At the rear of a facade robot's boom, an upright on each side carries a ground wheel below the boom. Design this upright. The datum is the wheel's axle line, with z up.

- The boom rail is 60 mm square, centred at z = 380, and its side lies against the upright's inner face.
- A 50 mm square cross bar meets the same face at z = -160.
- The axle's socket, 32 mm in diameter, passes right through at z = 0.
- Two M6 rivet nuts, each needing a 9 mm hole, go in the outer face at z = 85 and 315.

The wheel's centre is 265 mm outboard of the upright's centre line and carries 1.35 kN in a bump. The ground is at z = -325. Rain gets in everywhere. Make 60 a year.

The wheel twists the upright with 1.35 kN x 265 mm = 358 N m. I choose 60 x 60 x 1.5 mm tube in S235. Its weakest section is at the socket, where 32.2 mm is gone from the two walls that work hardest. There 3.75 cm³ remains, with the tube's rounded corners allowed for. Even if one side took the whole moment, the stress would be 95 MPa, and the welded socket gives some of the metal back.

The tube is sawn to 585 mm, from z = -190 to 395. That covers the cross bar's full depth, ends 15 mm below the rail's top and leaves 135 mm over the ground. The socket's hole goes through both walls, so it can be welded on each side.

The rivet-nut holes pierce only the outer wall. A plastic plug closes the foot, so a 5 mm drain hole sits 20 mm up, just above the plug. Sawing and jig drilling need no dies.

The model, in OpenSCAD:

```openscad
// Crosshead leg.

$fn = 96;

eps = 0.01;

RAIL = 60;
WALL = 1.5;
DRAIN_D = 5;
DRAIN_UP = 20;  // an upright tube drains just over the plug in its foot
RIVET_NUT_HOLE = 9;
BOOM_Z = 2200;
POST_NUTS_Z = [BOOM_Z + 130, BOOM_Z + 360];
TRIM_SCREWS = POST_NUTS_Z[1] - POST_NUTS_Z[0];
LEG_TRIM_Z = BOOM_Z - 180;
END_AXLE_Z = BOOM_Z - 380;
SLEEVE_D = 32;
WELD_GAP = 0.2;
CROSS_FOOT_Z = BOOM_Z - 570;
CROSS_TOP_Z = BOOM_Z + 15;

module rounded_square(side, r) {
    offset(r = r) square(side - 2 * r, center = true);
}

// A hole along +x, from the given x and at the given height.
module drill(d, x, z, depth) {
    translate([x - eps, 0, z])
        rotate([0, 90, 0])
            cylinder(d = d, h = depth + 2 * eps);
}

// A hollow square section along the z axis.
module box_tube(side, wall, start, end) {
    translate([0, 0, start])
        linear_extrude(height = end - start)
            difference() {
                rounded_square(side, 2 * wall);
                rounded_square(side - 2 * wall, wall);
            }
}

module leg() {
    difference() {
        box_tube(RAIL, WALL, CROSS_FOOT_Z - END_AXLE_Z, CROSS_TOP_Z - END_AXLE_Z);
        drill(SLEEVE_D + WELD_GAP, -RAIL / 2, 0, RAIL);
        for (s = [-1, 1])
            drill(RIVET_NUT_HOLE, RAIL / 2 - WALL, LEG_TRIM_Z + s * TRIM_SCREWS / 2 - END_AXLE_Z, WALL);
        drill(DRAIN_D, RAIL / 2 - WALL, CROSS_FOOT_Z + DRAIN_UP - END_AXLE_Z, WALL);
    }
}

leg();
```
